On the right of a lifting cart's column sits a housing that keeps rain off its electrics; this piece is the shell, closed by a separate top, bottom and side cover. The operator stands behind the cart and must read three gauges there (52 mm barrel, 58 mm bezel) and find four 22 mm devices (two buttons, a key switch and a buzzer), one with a 36 mm shroud and three with 28 mm bezels. The column has four M8 threads for it; from the lower rear one the others lie 95 mm forward; 50 back and 238 up; 35 forward and 238 up. Cables cross to the other side through a 20 mm hole, 72 back and 6 down. An equipment plate, 218 × 276 × 8 mm, goes in from the cover side and is bolted through the shell to the column. 200 a year.

The heavy equipment hangs on its own plate, bolted through to the column, so the shell carries only panel parts and covers. Folded 2 mm DC01 is enough, laser-cut with all its holes.

It is a channel 258 mm long, 195 deep and 286 high, open to the side. Two 18 mm lips stiffen the opening and leave 222 mm between them, so the 218 mm plate passes. Each lip has three 5.4 mm holes for clinch nuts, because 2 mm sheet is too thin to tap for cover screws. These holes sit 11 mm from the outside of the wall. In the middle of the lip, at 9 mm, they would end 2.3 mm from the start of the fold, where 4 mm, twice the sheet, is needed: folding would pull them oval and the nuts would hold badly. At 11 mm they end 4.3 mm from it, and their centres keep 7 mm to the lip's free edge, about the least for an M4 clinch nut. The cover's designer is asked to move its holes in by the same 2 mm, to 11 mm from its upright edges.

The rear wall is the operator's panel. The gauges stand in a column at 65 mm pitch, 7 mm between bezels. Two buttons stand beside them, and the key switch and buzzer sit below. Panel holes are 0.5 mm over size.

The part in CadQuery (millimetres):

```python
"""Control box. X is forward, Y left and Z up from the ground under the middle of the cart's front axle; the column's lower rear thread is at (-1205, -40, 790)."""

import cadquery as cq

sheet_t = 2
clear_of = {3: 3.4, 4: 4.5, 5: 5.5, 6: 6.6, 8: 9, 10: 11, 12: 13.5}
column_half = 40
box_x, box_z, box_depth, box_lip = (-1300, -1042), (760, 1050), 195, 18
box_mid, box_w, box_h = sum(box_x) / 2, box_x[1] - box_x[0], box_z[1] - box_z[0]
box_out = column_half + box_depth
box_mounts = [(-1205, 790), (-1110, 790), (-1255, 1028), (-1170, 1028)]
screw_in = 11  # from the outside of the wall, so that the clinch holes end twice the sheet clear of the fold
box_screws = [(box_mid + s * (box_w / 2 - screw_in), sum(box_z) / 2 + k * (box_h / 2 - 15)) for s in (-1, 1) for k in (-1, 0, 1)]
cross_way, cross_way_d = (-1277, 784), 20  # for cables to the cart's left side, behind the column
dial_d, button_d, panel_play, clinch_hole = 52, 22, 0.5, 5.4
dials = [(-175, 1005), (-175, 940), (-175, 875)]  # two gauges and the charge meter on the back of the control box
buttons = [(-112, 1005), (-112, 940), (-150, 812), (-198, 812)]  # release button, grip button, key switch, alarm

# folded sheet, open between the lips
shell_h = box_h - 2 * sheet_t
base = cq.Workplane("XY", origin=(box_mid, -column_half - box_depth / 2, box_z[0] + sheet_t))
inside = (
    base.rect(box_w - 2 * sheet_t, box_depth - 2 * sheet_t)
    .extrude(shell_h)
    .edges("|Z")
    .fillet(sheet_t)
)
opening = (
    cq.Workplane("XY", origin=(box_mid, -box_out, box_z[0] + sheet_t))
    .rect(box_w - 2 * box_lip, 4 * sheet_t)
    .extrude(shell_h)
)
body = (
    base.rect(box_w, box_depth)
    .extrude(shell_h)
    .edges("|Z")
    .fillet(2 * sheet_t)
    .cut(inside)
    .cut(opening)
)

# wall against the column
column_wall = cq.Workplane("XZ", origin=(0, -column_half, 0))
body = body.cut(column_wall.pushPoints(box_mounts).circle(clear_of[8] / 2).extrude(sheet_t))
body = body.cut(column_wall.pushPoints([cross_way]).circle(cross_way_d / 2).extrude(sheet_t))

# clinch holes in the lips
lips = cq.Workplane("XZ", origin=(0, -box_out, 0))
body = body.cut(lips.pushPoints(box_screws).circle(clinch_hole / 2).extrude(-sheet_t))

# panel on the back
panel = cq.Workplane("YZ", origin=(box_x[0], 0, 0))
for d, spots in ((dial_d, dials), (button_d, buttons)):
    body = body.cut(panel.pushPoints(spots).circle((d + panel_play) / 2).extrude(sheet_t))

result = body
```
